We need the floor of a ring-shaped channel in which ceramic media and parts roll while the bowl shakes. A cast urethane lining at least 25 mm thick covers it, with a half-round working surface of 127 mm radius.

Datum: the bowl's upright axis, and the level of the floor's rims. Angles run anticlockwise from the front, seen from above.
- Inner neighbour: a column, 405 mm outside.
- Outer neighbour: a wall, 1,050.9 mm inside.
- Below: a flat deck, 162 mm under the rims.
- Spout: a 168 mm tube at 21°. Its axis starts at rim level on a radius of 364 mm and slopes 30° down and outward.
- Drain: an upright 60 mm tube at 155°, on the same radius.

The charge is 230 kg, shaken up to 2.5 mm each way at 130 rad/s, so allow 230 × (9.8 + 42) = 12 kN. Quantity is 40 a year. We work plate and turn, but have no deep-drawing press.

The floor follows the working surface, so it is half a torus. Its section has an outside radius of 162 mm, which sets it down on the deck. With 9.53 mm plate the inside radius is 152.5 mm, and the lining gets 25.5 mm.

Forty a year will not pay for press tools, so a round blank of S235 is spun over a ring mandrel. The steel welds readily to column, wall and spout.

Spun rims are not accurate enough to weld to round neighbours. The section is therefore slightly too wide, and both rims are milled: to 405.4 mm inside, 0.2 mm a side clear of the column, and to 1,050.7 mm outside, 0.1 mm clear of the wall. About 8.8 mm of plate remains there. If the rims alone carried the 12 kN, the stress would be 12,000 / (4,575 × 8.8) = 0.3 MPa.

Holes of 168.4 and 60.2 mm take spout and drain. The spout's hole breaks through the outer rim, because the tube's upper side passes above it.

The model, in FreeCAD:

```python
"""Channel floor. Half a torus, its rims at z = 0"""

import math
import FreeCAD as App
import Part
from FreeCAD import Vector

PLATE_5_16 = 7.94
PLATE_3_8 = 9.53
FIT_UP = 0.1  # gap a side round the drain, and inside the wall, which is rolled and drawn tight round this floor before its seam is welded
SLIDE_FIT = 0.2
WALL_R = 533.4
WALL_T = PLATE_5_16
WALL_IN = WALL_R - WALL_T
COLUMN_R = 202.5
TROUGH_R = (WALL_IN + COLUMN_R) / 2
FLOOR_R, FLOOR_T = 162, PLATE_3_8  # outside of the half torus as spun
DRAIN_AZ = 155
DRAIN_D = 60
SPOUT_AZ = 21
SPOUT_SLOPE = 30
SPOUT_D = 168
SPOUT_END = 348


def polar(az, r, z=0.0):
    return Vector(r * math.sin(math.radians(az)), -r * math.cos(math.radians(az)), z)


def radial(az, r, z):
    """A place on an upright cylinder: z points outward, y upward."""
    turn = App.Rotation(Vector(0, 0, 1), az) * App.Rotation(Vector(1, 0, 0), 90)
    return App.Placement(polar(az, r, z), turn)


SPOUT = radial(SPOUT_AZ, TROUGH_R, 0) * App.Placement(Vector(), App.Rotation(Vector(1, 0, 0), SPOUT_SLOPE))


def annulus(outside, inside, height, z):
    base = Vector(0, 0, z)
    return Part.makeCylinder(outside, height, base).cut(Part.makeCylinder(inside, height, base))


def trough_point(radius, angle):
    a = math.radians(angle)
    return Vector(TROUGH_R + radius * math.cos(a), 0, radius * math.sin(a))


def trough_section(sides, outside, inside, band=15):
    """The sides, closed below by half circles about the middle of the channel, in bands."""
    outer, inner = [
        [
            Part.Arc(
                trough_point(radius, angle),
                trough_point(radius, angle + band / 2),
                trough_point(radius, angle + band),
            ).toShape()
            for angle in range(180, 360, band)
        ]
        for radius in (outside, inside)
    ]
    return Part.Face(Part.Wire([*outer, sides[1], *reversed(inner), sides[0]]))


rims = [
    Part.makeLine(
        Vector(TROUGH_R + side * FLOOR_R, 0, 0),
        Vector(TROUGH_R + side * (FLOOR_R - FLOOR_T), 0, 0),
    )
    for side in (-1, 1)
]

spout = Part.makeCylinder(SPOUT_D / 2 + SLIDE_FIT, SPOUT_END)
spout.Placement = SPOUT
ports = [
    spout,
    Part.makeCylinder(DRAIN_D / 2 + FIT_UP, FLOOR_R, polar(DRAIN_AZ, TROUGH_R, -1.5 * FLOOR_R)),
    # both rims are milled to size
    Part.makeCylinder(COLUMN_R + SLIDE_FIT, FLOOR_R, Vector(0, 0, -FLOOR_R / 2)),
    annulus(WALL_R, WALL_IN - FIT_UP, FLOOR_R, -FLOOR_R / 2),
]

floor = trough_section(rims, FLOOR_R, FLOOR_R - FLOOR_T).revolve(Vector(0, 0, 0), Vector(0, 0, 1), 360)
for port in ports:
    floor = floor.cut(port)

result = floor
Part.show(result)
```
